- Bridges the two legs of a castor fork and bolts to the swivel stem above.
- Datum: its top face, on the swivel's axis.
- Stem: a flat flange 48 mm across, with a 15.7 mm pilot that reaches 4 mm down and four M5 threads on a 38 mm circle, at 45 degrees to the direction of travel.
- Legs: 5 mm plates, inner faces 90 mm apart, 60 mm long at the top and flush with the datum. They never need to come off.
- Tyre below: 65 mm wide, its highest point 18.5 mm under the datum and 45 behind the axis. Screw heads must pass too.
- Worst load: about 120 N m of pitching moment from the wheel, half through each leg.
- Wet and gritty. 40 a year.

Between stem and legs this plate is twisted: each side passes on 60 N m. A flat 60 × 8 mm section has a torsion modulus of about 60 × 8² / 3 = 1,280 mm³, which gives some 50 MPa. A 5 mm plate would see about 120, beyond the alloy's yield in shear of roughly 110.

Welding, however, softens 5052 to about 45 MPa in shear for some 25 mm from the seam, and only 21 mm lie between the stem's flange and each leg. An 8 mm plate would therefore yield at the worst load, with some 50 MPa against 45. This one is 10 mm thick, downward from the datum: 60 × 10² / 3 = 2,000 mm³, which gives 30 MPa.

It is a plain 90 × 60 mm rectangle, laser-cut from 10 mm 5052, which welds well to the legs. It leaves 8.5 mm above the tyre, enough for the low screw heads.

The 16 mm centre hole locates on the stem's pilot, and the four 5.5 mm screw holes are drilled in a jig. Nothing is bent or milled. The piece is powder-coated together with its legs.

The model, in CadQuery:

```python
"""Fork crown. z = 0 is its underside; the brief's datum, the top face, lies at z = CROWN_T."""

import cadquery as cq

CLEAR = {3: 3.4, 4: 4.5, 5: 5.5, 6: 6.6, 8: 8.4}  # clearance holes
FORK_X = 50
FORK_T = 5
CROWN_W = 60
CROWN_T = 10  # 8 would yield where the legs' welds soften it
STEM_PCD = 38
STEM_PILOT = 16

result = (
    cq.Workplane("XY")
    .box(2 * (FORK_X - FORK_T), CROWN_W, CROWN_T, centered=(True, True, False))
    .faces(">Z")
    .workplane(origin=(0, 0, CROWN_T))
    .hole(STEM_PILOT)
    .faces(">Z")
    .workplane(origin=(0, 0, CROWN_T))
    .polarArray(STEM_PCD / 2, 45, 360, 4)
    .hole(CLEAR[5])
)
```
